Thin formed covers of ABS hide both flanks of a lab instrument, and each needs a stiff plate inside by which it is screwed to the cabinet. Sizes are from the base's rear edge and the deck.

- The cover is a shell with 2.5 mm wall and 3° draft, open towards the cabinet and at the bottom. Outside, at the cabinet, it is 305 mm long and 324 mm high, its upper front corner rounded 278 mm and its upper rear one 6 mm. The plate is bonded into it.
- The cabinet wall is 1.2 mm steel with 4 mm holes at (47, 33), (47, 288), (202, 218) and (237, 33), reached only from inside the cabinet.
- The wall's foot and its bend rise 2.7 mm above the deck.
- A door pivot's head, 9 mm across, stands 4.3 mm out of the wall at (296, 12.2).
- The load is the cover's weight and a wiping hand.
- Left and right covers are mirror images; 600 plates a year.

The shell faces the cabinet only with its 2.5 mm rim, too thin for a 3.5 mm screw, so the screws go into this plate. It is 8 mm thick: a 3.5 x 9.5 mm tapping screw reaches 8.3 mm past the cabinet wall, so only its point comes through. The four pilots are 2.8 mm and go right through. As the plate is flat, it can be turned over, and one part serves both sides.

ABS bonds well to a cover of the same plastic and moves with it as the temperature changes. The outline and the window are cut from 8 mm sheet on a CNC router and the pilots drilled in the same setting, which needs no mould or die for 600 a year. The plate must not be laser-cut: ABS this thick melts and chars, and its fumes contain hydrogen cyanide.

The edge is inset 2.9 mm from the cover's outline: 2.5 mm of wall plus 8 x tan 3° = 0.4 mm of draft. The plate therefore meets the shell at the face farther from the cabinet and leaves a wedge of up to 0.4 mm for adhesive.

Its lower edge is 4 mm above the deck, clear of the foot's bend. A notch in the front corner passes the pivot's head with at least 2.6 mm to spare. A window of 130 x 170 mm, away from all screws, saves about 180 g.

The model, in CadQuery:

```python
"""Cheek backing: the plate inside a side cover.

x runs forward and y up; the base's rear edge is at x = -152, the deck at y = 97.
"""

from math import radians, tan
import cadquery as cq

PILOT = 2.8
REAR, FRONT = -152, 153
DECK = 97
CHEEK_TOP, CHEEK_RADIUS = 421, 278
CHEEK_WALL = 2.5
CHEEK_CORNER = 6
BACKING = 8
CHEEK_DRAFT = 3
CHEEK_POINTS = [(-105, 130), (-105, 385), (50, 315), (85, 130)]

inset = CHEEK_WALL + BACKING * tan(radians(CHEEK_DRAFT))
low, top = DECK + 4, CHEEK_TOP - inset

pivot_clearance = (  # clears the door's pivot
    cq.Workplane("XY")
    .center(FRONT, DECK)
    .rect(32, 40)
    .extrude(BACKING)
    .edges("|Z")
    .fillet(4)
)
window = (
    cq.Workplane("XY")
    .center(-40, 245)
    .rect(130, 170)
    .extrude(BACKING)
    .edges("|Z")
    .fillet(20)
)

backing = (
    cq.Workplane("XY")
    .moveTo(REAR + inset, low)
    .rect(FRONT - REAR - 2 * inset, top - low, centered=False)
    .extrude(BACKING)
    .edges("|Z and >X and >Y")
    .fillet(CHEEK_RADIUS - inset)
    .edges("|Z and <X and >Y")
    .fillet(CHEEK_CORNER - inset)
    .cut(pivot_clearance)
    .cut(window)
    .faces(">Z")
    .workplane(origin=(0, 0, BACKING))
    .pushPoints(CHEEK_POINTS)
    .hole(PILOT)
)

result = backing
```
